A small robot's wheel is carried and turned by this hub. All positions are along the axle from the robot's middle, outward.

- Two ball bearings in a plastic frame: 10 x 19 x 5 mm at 17.5 to 22.5, and 12 x 21 x 5 mm at 30.5 to 35.5. The hub goes in from outside, by hand until its gear has met the pinion.
- The gear has a 1.8 mm web ending at 37.8, with a 14.94 mm hexagonal bore. A gate stub up to 0.5 mm high may stand on its outer face, 10.5 mm from the axis, beside any flat.
- A coupling is fixed outside: its back is at 40, with four dishes, 7.6 mm wide and floored at 42, on a 34 mm circle. It takes 2.2 x 9.5 mm screws (heads 4.2 x 1.8 mm) from the gear's side.
- Torque 0.34 N m; wheel load 5 N at 60; outward pull 26 N.
- Free room inward to 13.
- Quantity: 10,000 a year.

Torque enters at the gear and leaves at the coupling, so I put the two next to each other: a 15 mm hexagon, pressed 0.06 mm into the gear, runs straight into a flange 44 mm across. The journals then carry no torque, only the push of the gear's teeth and the wheel's load, 5 x (60 - 20) / 13 = 15 N at the larger bearing.

Acetal is moulded to size here, without machining. The two journals differ in diameter, so the hub draws from its mould and slides in by hand. The small one has 0.04 mm of play; only the large one is a press fit, 0.06 mm, and it starts last. Each has a tapered pilot and a short parallel land.

Four cups stand in the coupling's dishes, 0.25 mm clear all round; the screws centre it, with 0.1 mm round them in the hub's holes. The screw heads sink 0.3 mm below the flange, clear of the gear. Six dimples, 0.6 mm deep, leave room for the gate stub whichever way the gear goes on. A blind hole in the inner end takes a 3.9 mm screw, whose washer catches the bearing's inner ring against the 26 N. The outer end is cored.

CAD program (FreeCAD, mm):

```python
"""Output hub. Flange for the turning coupling, a hexagon for the gear, and two journals, as moulded. It slides in by hand, and the teeth of the gear on it find their mesh with the pinion before the large journal is pressed home."""

import math
import FreeCAD as App
import Part
from FreeCAD import Vector

DRAFT = 0.6  # degrees, on the cups, counterbores, dimples and cores
DRIVE_HALF = 54
ST22 = (2.2, 4.2, 1.8, 1.7, 2.4)
ST39 = (3.9, 7.4, 3.2, 3.1, 4.3)
ARMS = 4
COUPLING_H, COUPLING_WALL = 14, 2
INSIDE = COUPLING_H - COUPLING_WALL  # from the coupling's outer face to the floors of its dishes
SCREW_R = 17
CUP_R = 3.6
CUP_FLOOR = 2.1
GEAR_GATE_R, DIMPLE_R, DIMPLE_H = 10.5, 1.2, 0.6  # the gear's gate, and the room for its stub in the hub's flange
SMALL_BORE = 10
LARGE_BORE = 12
BEARING_W = 5
SMALL_Z = 17.5
LARGE_Z = 30.5
JOURNAL_GRIP = 0.06
JOURNAL_PLAY = 0.04
LEAD_IN, LAND_L, PILOT_DRAFT, END_PLAY = 0.4, 2.8, 2, 0.1
HUB_FLANGE_R, HUB_FLANGE_Z, HUB_HEX = 22, 37.8, 15
HUB_WASHER_T = 1
HUB_SCREW_L = 9.5


def tan(degrees):
    return math.tan(math.radians(degrees))


def polar(radius, count, start):
    """Points evenly spaced on a circle about z, the first at the angle start."""
    angles = [math.radians(start + i * 360 / count) for i in range(count)]
    return [Vector(radius * math.cos(a), radius * math.sin(a), 0) for a in angles]


def turned(points):
    """A body of revolution about z through the corners (r, z)."""
    corners = [Vector(r, 0, z) for r, z in points]
    face = Part.Face(Part.makePolygon(corners + corners[:1]))
    return Part.makeSolid(face.revolve(Vector(0, 0, 0), Vector(0, 0, 1), 360))


def post(r, z0, z1, at=Vector(0, 0, 0)):
    """A round pin or hole with draft: radius r at z0, wider at z1."""
    h = abs(z1 - z0)
    way = Vector(0, 0, 1 if z1 > z0 else -1)
    return Part.makeCone(r, r + h * tan(DRAFT), h, at + Vector(0, 0, z0), way)


def screw_cups(part_top):
    """Four cups that stand in the coupling's dishes, and their counterbores; z runs from the coupling's outer face toward its back."""
    cups, bores = [], []
    for p in polar(SCREW_R, ARMS, 45):
        cups.append(post(CUP_R - 0.05, INSIDE, part_top - 1, p))
        bores.append(post(ST22[1] / 2 + 0.25, INSIDE + CUP_FLOOR, part_top + 1, p))
        bores.append(Part.makeCylinder(ST22[4] / 2, part_top - INSIDE + 1, p + Vector(0, 0, INSIDE - 1)))
    return cups, bores


def pilot(screw, depth):
    """A cored hole from z = 0 up, with a lead-in."""
    r = screw[3] / 2
    return turned([(0, -0.5), (r + 0.3, -0.5), (r + 0.3, 0), (r + 0.04, 0.4), (r + 0.04 - depth * tan(DRAFT), depth), (0, depth)])


HUB_END, HUB_SHOULDER = SMALL_Z - END_PLAY, LARGE_Z + BEARING_W


def bearing_fit(d, mouth, way, opens):
    """Radius and z along a moulded seat (opens 1) or journal (-1), from its mouth: a lead-in, a taper that pilots the ring, and a parallel land."""
    r = d / 2 + opens * (BEARING_W - LAND_L - LEAD_IN) * tan(PILOT_DRAFT)
    return [(r + opens * LEAD_IN, mouth), (r, mouth + way * LEAD_IN), (d / 2, mouth + way * (BEARING_W - LAND_L)), (d / 2, mouth + way * BEARING_W)]


back, floor = DRIVE_HALF - COUPLING_H, HUB_END + HUB_SCREW_L - HUB_WASHER_T + 0.6
small, large = bearing_fit(SMALL_BORE - JOURNAL_PLAY, HUB_END, 1, -1), bearing_fit(LARGE_BORE + JOURNAL_GRIP, LARGE_Z, 1, -1)
cups, bores = screw_cups(DRIVE_HALF - HUB_FLANGE_Z)
flip = App.Placement(Vector(0, 0, DRIVE_HALF), App.Rotation(Vector(1, 0, 0), 180)).toMatrix()
cups = [s.transformed(flip) for s in cups]
bores = [s.transformed(flip) for s in bores]

corners = [p + Vector(0, 0, HUB_SHOULDER) for p in polar(HUB_HEX / 2 / math.cos(math.radians(30)), 6, 0)]
hexagon = Part.Face(Part.makePolygon(corners + corners[:1])).extrude(Vector(0, 0, HUB_FLANGE_Z - HUB_SHOULDER))
hexagon = hexagon.makeChamfer(0.3, [e for e in hexagon.Edges if e.CenterOfMass.z < HUB_SHOULDER + 0.01])

part = turned([(0, HUB_END), *small, *large, (large[-1][0], HUB_FLANGE_Z), (HUB_FLANGE_R, HUB_FLANGE_Z), (HUB_FLANGE_R, back), (0, back)])
part = part.fuse(hexagon).removeSplitter()
part = part.multiFuse(cups).removeSplitter()

cores = bores + [post(LARGE_BORE / 2 - 2.8, floor + 1.5, back + 1)]
for p in polar(GEAR_GATE_R, 6, 90):  # one beside each flat, so that the gear seats whichever way it goes on
    cores.append(post(DIMPLE_R, HUB_FLANGE_Z + DIMPLE_H, HUB_FLANGE_Z - 1, p))
cores.append(pilot(ST39, floor - HUB_END).translated(Vector(0, 0, HUB_END)))
for core in cores:
    part = part.cut(core)

result = part.removeSplitter()
Part.show(result)
```
